We need the shaft that joins a fishing reel's handle to its brake and gear. Distances run outward from the outer face of its inner bearing, which is 5 mm in bore and 4 mm wide; the bearing's housing ends at −6 mm, where the shaft must be kept in. A 2 mm ratchet wheel, whose 8.1 mm hole has flats 5.1 mm apart, sits at 0.3 mm. The brake pack starts at 8.4 mm and is squeezed against the shaft with 410 N. Its steel discs, and a sleeve reaching 39.5 mm, have 8.1 mm holes with flats 6.1 mm apart. The brake's nut, M8 × 0.75, works between 44.3 and 51 mm. A 1 mm washer and the 4 mm aluminium handle follow from 51 mm, both with the standard 7 × 4 mm flatted hole, held by an M5 nut. The worst load is 100 N on the knob, 78 mm off the axis and 54 mm beyond the washer's inner face. Salt spray; 30,000 a year.

The handle's 7 × 4 mm seat is the weak section. The knob's 100 N twists it with 7.8 N·m, about 300 MPa, and bends it with 5.4 N·m, about as much again; together that is some 600 MPa equivalent. Annealed stainless would yield, so I use 420, hardened to 48 HRC, then ground and passivated.

It is turned from bar, with the flats milled: 5 mm across for the ratchet, 6 mm for the brake and 4 mm for the handle. The M8 thread is cut over the 6 mm flats, so discs and sleeve slide on past it.

A 13 mm collar, 2.5 mm thick, takes the brake's 410 N. The nut pulls on the same shaft, so that force stays inside it and off the bearing. The 5 mm journal's shoulder rests on the bearing, and an E-clip in a 4 mm groove behind the housing keeps the shaft in. A centre hole at the outer end supports it on the lathe.

The part in OpenSCAD (millimetres):

```openscad
// Crankshaft. z runs outward along its axis; the inner bearing's outer face, the brief's zero, is at z = 34.5 (PLATE_Z).

$fn = 96;

PLAY = 0.2;
CENTRE_DEPTH = 1.6;
PLATE_Z = 34.5;
JOURNAL = 5;
GEAR_Z = 46.4;
WASHER_T = 1;
PRESSURE_T = 2.5;
CRANK_D = 8;
CRANK_AF = 6;
RATCHET_AF = 5;
WAIST_D = 9.5;
COLLAR_D = 13;
COLLAR_T = 2.5;
// the standard 7 x 4 seat of reel handles, plain and thinner than the root of the brake nut's M8 thread
ARM_SEAT_D = 7;
ARM_AF = 4;
CRANK_END_Z = 26.5;
CRANK_HUB_Z = 28.5;
COLLAR_Z = [36.9, GEAR_Z - WASHER_T - PRESSURE_T];
ARM_T = 4;
ARM_Z = 86.5;
ARM_SEAT_Z = ARM_Z - 1;
eps = 0.01;

// Revolves [diameter, z] points about z.
module turned(profile) {
    rotate_extrude()
        polygon([for (p = profile) [p[0] / 2, p[1]]]);
}

// The end of a turned profile that runs on the tailstock.
function centre_hole(z) = [[2 * CENTRE_DEPTH * tan(30), z], [0, z - CENTRE_DEPTH]];

// Two flats along y on a turned section.
module flatted(across) {
    intersection() {
        children();
        cube([2 * COLLAR_D, across, 3 * ARM_Z], center = true);
    }
}

// A plain turned section from z0 to z1.
module section(d, z0, z1) {
    translate([0, 0, z0])
        cylinder(d = d, h = z1 - z0);
}

module crankshaft() {
    d = CRANK_D - 0.05;
    top = ARM_Z + ARM_T - PLAY;
    groove = CRANK_HUB_Z - 0.1;
    collar = COLLAR_Z[1] - COLLAR_T;

    // journal with its clip groove
    turned([
        [0, CRANK_END_Z], [JOURNAL, CRANK_END_Z],
        [JOURNAL, groove - 0.8], [4, groove - 0.8], [4, groove], [JOURNAL, groove],
        [JOURNAL, PLATE_Z + eps], [0, PLATE_Z + eps]
    ]);

    // ratchet seat
    flatted(RATCHET_AF)
        section(d, PLATE_Z, COLLAR_Z[0] + eps);

    // waist and collar
    turned([
        [0, COLLAR_Z[0]], [WAIST_D, COLLAR_Z[0]], [WAIST_D, collar],
        [COLLAR_D, collar], [COLLAR_D, COLLAR_Z[1]], [0, COLLAR_Z[1]]
    ]);

    // crank
    flatted(CRANK_AF)
        section(d, COLLAR_Z[1] - eps, ARM_SEAT_Z);

    // arm seat and threaded end
    flatted(ARM_AF)
        turned(concat(
            [
                [0, ARM_SEAT_Z - eps], [ARM_SEAT_D, ARM_SEAT_Z - eps], [ARM_SEAT_D, top],
                [3.9, top], [3.9, top + 1.3], [5, top + 1.3], [5, top + 6.5], [4, top + 7]
            ],
            centre_hole(top + 7)
        ));
}

crankshaft();
```
